- The soft striking face of a bass drum beater.
- Datum: the felt's rim, z toward the drum.
- The rim sits 2 mm deep in the beater head's round mouth, which is 34.1 mm across there.
- A plastic carrier behind it is made to follow the felt's inside and backs it all over.
- The drum skin is flat. The beater meets it leaning by 10 to 15°, depending on the drum, and should land on the face, not on an edge.
- Pressed on the skin with up to 55 N after each blow; 5 million blows.
- Dry rooms, dust.
- 50,000 a year.

A flat face that leans by 10° would land on its rim, wear there and mark the skin. So I crown the felt to a radius of 50 mm. At 10° it then touches 50 × sin 10° = 8.7 mm off its centre, well on the crown. At 15° the contact is 12.9 mm out, where the rounded shoulder just begins.

It is a cap pressed from 5 mm felt sheet over a dome and trimmed, so the thickness is even and the blow feels the same wherever it lands. A solid plug would need much thicker felt for no better contact. The 5.5 mm radius at the shoulder lets the sheet turn down without a crease, and the sides lean in by 2° so that the cap leaves its tool.

The rim is 34 mm across and fits the mouth. The cap is 11 mm high, so it stands 9 mm proud and keeps the hard head off the skin.

CAD program (FreeCAD, mm):

```python
"""Felt. A cap pressed from sheet, crowned so that it meets the drum with its face when the rod leans."""

import math
import FreeCAD as App
import Part
from FreeCAD import Vector

DRAFT = 2
FELT_D, FELT_H, FELT_CROWN = 34, 11, 50
FELT_T = 5


def felt_dome(inset):
    """The felt's crowned outside, or a dome so far inside it."""
    r, lean = FELT_D / 2 - inset, math.tan(math.radians(DRAFT))
    crown, centre = FELT_CROWN - inset, FELT_H - FELT_CROWN

    # the angle, seen from the crown's centre, at which the leaning wall meets the crown
    wall = (r - centre * lean) * math.cos(math.radians(DRAFT))
    corner = math.radians(DRAFT) + math.acos(wall / crown)
    middle = (corner + math.pi / 2) / 2

    shoulder = Vector(crown * math.cos(corner), 0, centre + crown * math.sin(corner))
    halfway = Vector(crown * math.cos(middle), 0, centre + crown * math.sin(middle))
    top = Vector(0, 0, centre + crown)

    sides = Part.makePolygon([top, Vector(0, 0, 0), Vector(r, 0, 0), shoulder])
    arc = Part.Arc(shoulder, halfway, top).toShape()
    profile = Part.Face(Part.Wire(sides.Edges + [arc]))
    dome = profile.revolve(Vector(0, 0, 0), Vector(0, 0, 1), 360)

    # the circle where the wall meets the crown
    rim = [
        e
        for e in dome.Edges
        if len(e.Vertexes) == 1
        and e.Vertexes[0].Z > FELT_H / 4
        and e.Vertexes[0].X > r / 2
    ]
    return dome.makeFillet(max(FELT_T + 0.5 - inset, 0.5), rim)


felt = felt_dome(0).cut(felt_dome(FELT_T))

result = felt
Part.show(result)
```
